Inside a demolition robot's track frame, something must stop the thin walls from bulging where a cross beam's web meets them. The frame is an upside-down channel of 6 mm plate. Its walls are 158 mm apart inside and end at a height of 155 mm, its top's underside is at 354 mm, and the inner corners have a 14 mm radius. The beam meets the wall between 255 and 335 mm. A recoil spring of 88 mm diameter runs through lengthwise at a height of 280 mm. A track roller, 124 mm in diameter and 105 mm wide, turns at 179 mm, its axis 32 mm along the frame from the middle of that web. Its shaft's ends, 44 mm in diameter, reach out to both walls. Each beam end brings 6.6 kN and, sliding sideways, about 1 kN m, shared by two webs. Build 480 a year for wet, gritty work.

The wall is only 6 mm thick, so the beam's webs would push it in and out like a drumhead. A 12 mm S355 plate behind the web ties both walls and the top together. It is flat and laser-cut, and welded in.

A full plate would foul both the spring and the roller, so it becomes an arch, open at the bottom. The opening is 114 mm wide up to a height of 242 mm, which leaves 4.5 mm on each side of the roller. The shaft's ends pass the legs' faces with only 4 mm to spare, so on that side the weld to the wall stops at a height of 205 mm, just above the shaft. Above 242 mm the opening narrows to 96 mm and closes round the spring with 4 mm to spare.

The narrowing puts metal back where the beam pushes: each leg is 22 mm wide beside the roller but 31 mm beside most of the beam's height. Over the spring 26 mm remain under the frame's top. The steps have 20 mm radii, so that no sharp corner starts a crack. The upper corners are rounded 15 mm to clear the frame's bends.

The part in build123d (millimetres):

```python
"""Track arch."""

import math
from typing import NamedTuple
from build123d import *

class Eye(NamedTuple):
    """A round end of a plate: the outline runs round this circle."""
    x: float
    y: float
    r: float


BEND_R = {2: 3, 3: 6, 4: 8, 5: 10, 6: 14, 8: 18, 10: 24, 12: 36}  # inside radius for each thickness
FRAME_HALF = 85
FRAME_T = 6
FRAME_Z = (155, 360)
ADJUSTER_Z = 280
DIAPHRAGM_T = 12
DIAPHRAGM_LOW = 165
ARCH = (48, 57, 242)


def polar(r, angle, about=(0, 0)):
    return (about[0] + r * math.cos(math.radians(angle)), about[1] + r * math.sin(math.radians(angle)))


def heading(a, b):
    return math.degrees(math.atan2(b[1] - a[1], b[0] - a[0]))


def mirrored(half):
    """A whole outline from its half at positive x, given from bottom to top."""
    return [*half, *(Eye(-p.x, p.y, p.r) if isinstance(p, Eye) else (-p[0], *p[1:]) for p in reversed(half))]


def run(points, closed=True):
    """Lines and arcs, anticlockwise, through corners (x, y), rounded corners (x, y, radius) and Eyes."""
    reach = [p.r if isinstance(p, Eye) else 0 for p in points]
    count, lines = len(points), []
    for k in range(count if closed else count - 1):
        a, b, ra, rb = points[k], points[(k + 1) % count], reach[k], reach[(k + 1) % count]
        way = heading(a, b) - math.degrees(math.asin((rb - ra) / math.dist(a[:2], b[:2])))
        lines.append([polar(ra, way - 90, a), polar(rb, way - 90, b), way])
    arcs = {}
    for k in range(0 if closed else 1, len(lines)):
        p, before, after = points[k], lines[k - 1], lines[k]
        turn = (after[2] - before[2]) % 360
        if reach[k]:
            arcs[k] = polar(p.r, before[2] - 90 + turn / 2, p)
        elif len(p) > 2 and p[2]:
            turn -= 360 * (turn > 180)
            side, back = math.copysign(90, turn), p[2] * math.tan(math.radians(abs(turn) / 2))
            before[1], after[0] = polar(-back, before[2], p), polar(back, after[2], p)
            arcs[k] = polar(p[2], before[2] - side + turn / 2, polar(p[2], before[2] + side, before[1]))
    edges = []
    for k, (a, b, _) in enumerate(lines):
        if k in arcs:
            edges.append(Edge.make_three_point_arc(lines[k - 1][1], arcs[k], a))
        if math.dist(a, b) > 1e-6:
            edges.append(Edge.make_line(a, b))
    return Wire(edges)


def shape(points):
    """The face inside an outline."""
    face = Face(run(points))
    return face if face.normal_at().Z > 0 else -face


def plate(outline, thickness, holes=(), windows=()):
    """A flat plate from z = 0 up; holes: (diameter, centres); windows: outlines."""
    with BuildPart() as part:
        with BuildSketch():
            if isinstance(outline, list):
                add(shape(outline))
            else:
                Circle(outline / 2)
            for d, centres in holes:
                with Locations(*centres):
                    Circle(d / 2, mode=Mode.SUBTRACT)
            for window in windows:
                add(shape(window), mode=Mode.SUBTRACT)
        extrude(amount=thickness)
    return part.part


def frame_inside(*gap):
    """The outline of a plate that ties both walls and the top of a track frame together."""
    half, top, corner = FRAME_HALF - FRAME_T, FRAME_Z[1] - FRAME_T, BEND_R[FRAME_T] + 1
    return [(-half, DIAPHRAGM_LOW), *gap, (half, DIAPHRAGM_LOW), (half, top, corner), (-half, top, corner)]


spring, roller, step = ARCH

result = plate(frame_inside(*reversed(mirrored([(roller, DIAPHRAGM_LOW), (roller, step, 20), (spring, step + 20, 20), (spring, ADJUSTER_Z + spring, spring - 1)]))), DIAPHRAGM_T)
```
